In the robot's elbow and wrist, this piece takes the turning output from a strain wave reducer to the next link. It also carries the joint's bearing. z = 0 is the reducer's mounting face; mm.

- Reducer's flexible cup: 42 across. Its boss, 27.2 across and 3.5 high, ends at 26.5 and must be centred. It has six M5 threads on a 19 circle and, 30 degrees from the nearest of them, two opposite 3 mm dowels on a 21 circle, which only clock the link.
- Bearing: 50 × 66 × 8, inner ring from 11.5 to 19.5. It must stay tight from -10 to 50 °C.
- Ring nut: M50 × 0.75, 5.5 long, against that ring.
- Next link: recess 49.06, floor at 30.5; the screws come through it.
- A cable in an 8 mm sleeve runs along the axis.

Peak torque 70 N m. Two per robot, 80 a year.

The reducer's cup flexes inside and the bearing sits outside, with only 4 mm of radius between them. With 1.5 mm of room round the cup, the wall is 2.5 mm at the bearing and just under 2 mm at the thread's relief. That calls for 7075.

It is turned and threaded from the floor's end, then bored in jaws that run true with the bearing's seat, so boss and bearing share an axis.

The seat is 50.03 mm. At -10 °C aluminium shrinks about 0.017 mm more than the steel ring, so it stays tight. A 55 mm lip stops the inner ring without touching the outer one.

The boss sits in a 27.22 mm recess, 2.5 deep, which alone centres it. The dowel holes are 3.1 mm, so they don't fight it. The M5 screws clamp a 4 mm floor between boss and link. The 49 mm end enters the link's recess.

The part in build123d (millimetres):

```python
"""Drum cup."""

import math
from functools import cache
from types import SimpleNamespace as Sizes
from build123d import *

BUSH_D = 8
UPPER_D = 60
SIZE_25 = Sizes(d=85, spline=10, circle=75, places=[22.5 * k for k in range(1, 16)], screw=4, flex=62, long=34, out=30, count=8, thread=6, roller=(70, 86),
                boss=40, dowel=4, dowels=33)
SIZE_20 = Sizes(d=70, spline=7.5, circle=62, places=[22.5 * k for k in range(16)], screw=3, flex=50, long=29, out=24, count=6, thread=5, roller=(60, 76),
                boss=32, dowel=4, dowels=25)
SIZE_17 = Sizes(d=60, spline=6.5, circle=54, places=(30, 60, 90, 120, 150, 210, 240, 270, 300, 330), screw=3, flex=42, long=26.5, out=19, count=6, thread=5, roller=(50, 66),
                boss=27.2, dowel=3, dowels=21)
REDUCERS = {25: SIZE_25, 20: SIZE_20, 17: SIZE_17}
FLEX_ROOM = 1.5
ROLLER_W = 8
RING_LEDGE = 3
CUP_LIP = 1.5
BOSS = Sizes(high=3.5, seat=2.5, play=0.02, dowel_in=6, dowel_room=0.1)
ROLLER_TIGHT = Sizes(shaft=0.03, bore=0.04)  # aluminium seats lose up to 0.025 at -10 C and 0.031 at 50 C
RING_NUT = Sizes(long=5.5, short=4, pitch=0.75, slots=6, slot=4, slot_deep=1.2)
RELIEF = Sizes(wide=1.3, under=1, shaft=0.55, bore=0.1)  # their threads' relief: how far it lies under the bearing, and its depth
LARGE_PLUG = Sizes(tube=UPPER_D, long=28, screws=16, bore=42, screw=12)
ELBOW = Sizes(d=66, back=-14, bore=47, throat=47, collar=65, under=36, flare=30, socket=39, screws=(0, 90, 180, 270), thread=4, offset=0, way=(-8.6, 18.4), circle=57, floor=4,
              pilot=49, size=17, plug=LARGE_PLUG, motor="arm")
CLEAR = {2.5: 2.9, 3: 3.4, 4: 4.5, 5: 5.5, 6: 6.6}  # ISO 273 medium
LEAD = 0.5


def sin(degrees):
    return math.sin(math.radians(degrees))


def cos(degrees):
    return math.cos(math.radians(degrees))


CUT = Mode.SUBTRACT


def outline(*corners):
    """The flat face through corners (x, y), (x, y, chamfer) or (x, y, -radius)."""
    points, edges, ends = [Vector(c[0], c[1]) for c in corners], [], []
    for k, (corner, p) in enumerate(zip(corners, points)):
        size = corner[2] if len(corner) > 2 else 0
        a, b = (points[k - 1] - p).normalized(), (points[(k + 1) % len(points)] - p).normalized()
        half = a.get_angle(b) / 2
        back = size if size >= 0 else -size * cos(half) / sin(half)
        ends.append((p + a * back, p + b * back))
        if size > 0:
            edges.append(Edge.make_line(*ends[-1]))
        elif size < 0:
            edges.append(Edge.make_three_point_arc(ends[-1][0], p - (a + b).normalized() * size * (1 / sin(half) - 1), ends[-1][1]))
    edges += [Edge.make_line(a[1], b[0]) for a, b in zip(ends, ends[1:] + ends[:1]) if (a[1] - b[0]).length > 1e-6]
    face = Face(Wire.combine(edges)[0])
    return face if face.normal_at().Z > 0 else -face


def turn(*corners, mode=Mode.ADD):
    """Revolves an outline of (radius, z) about z."""
    revolve(Plane.XZ * outline(*corners), Axis.Z, mode=mode)


def spun(*corners):
    return Solid.revolve(Plane.XZ * outline(*corners), 360, Axis.Z)


def drill(tool, places):
    """Cuts a hole at each place; a place's z points out of the material."""
    add([place * tool for place in places], mode=CUT)


def hole(d, deep, above=0):
    return spun((0, above), (d / 2, above), (d / 2, -deep), (0, -deep))


def circle_of(d, count, z=0, start=0):
    return circle_at(d, [start + 360 * k / count for k in range(count)], z)


def circle_at(d, angles, z=0):
    return [Rot(0, 0, angle) * Pos(d / 2, 0, z) for angle in angles]


def output_screws(unit, z=0):
    return circle_of(unit.out, unit.count, z, 180 / unit.count)


def output_dowels(unit, z=0):
    return circle_of(unit.dowels, 2, z)


def roller_z(unit):
    """Where a drum's crossed-roller bearing begins, from its reducer's face."""
    return unit.spline + RING_LEDGE + LEAD + CUP_LIP


def nut_threads(unit):
    """The threads of the ring nuts on a bearing's inner and outer ring."""
    return unit.roller[0], unit.roller[1] + 2


def joint_seal(unit):
    """Land and outside of the lip seal that covers a bearing."""
    return unit.roller[0] + 5, unit.roller[1] - 3


def shaft_seat(unit, shoulder, long, way=1):
    """The corners of an inner ring's seat from its shoulder on, and of the relief and the thread of a nut so long."""
    r, thread, face = (unit.roller[0] + ROLLER_TIGHT.shaft) / 2, nut_threads(unit)[0] / 2, shoulder + way * ROLLER_W
    a, b = face - way * RELIEF.under, face + way * (RELIEF.wide - RELIEF.under)
    return [(r, shoulder), (r, a), (thread - RELIEF.shaft, a), (thread - RELIEF.shaft, b), (thread, b), (thread, face + way * (long - LEAD)), (thread - LEAD, face + way * long)]


def boss_seat(unit, face):
    """The corners of the seat that centres a flexspline's boss, from its face out to the room round the flexspline."""
    r = (unit.boss + BOSS.play) / 2
    return [(r, face), (r, face - BOSS.seat, 0.3), (unit.flex / 2 + FLEX_ROOM, face - BOSS.seat)]


def output_cup(drum):
    """Stands in the bearing and centres the flexspline on it; it is bolted and dowelled between that and the next link. z = 0 is the reducer's face."""
    unit = REDUCERS[drum.size]
    low, end, room, r, lip = roller_z(unit), unit.long + drum.floor, unit.flex / 2 + FLEX_ROOM, nut_threads(unit)[0] / 2 - LEAD, joint_seal(unit)[0] / 2
    step = [(r, unit.long + 2, LEAD), (drum.pilot / 2, unit.long + 2)] * (drum.pilot < 2 * r)
    with BuildPart() as cup:
        turn((room, low - CUP_LIP, LEAD), (lip, low - CUP_LIP), (lip, low), *shaft_seat(unit, low, RING_NUT.long), *step, (drum.pilot / 2, end, LEAD), (BUSH_D / 2, end),
             (BUSH_D / 2, unit.long), *boss_seat(unit, unit.long))
        drill(hole(CLEAR[unit.thread], drum.floor), output_screws(unit, end))
        drill(hole(unit.dowel + BOSS.dowel_room, drum.floor), output_dowels(unit, end))
    return cup.part


@cache
def make_drum_cup():
    return output_cup(ELBOW)


result = make_drum_cup()
```
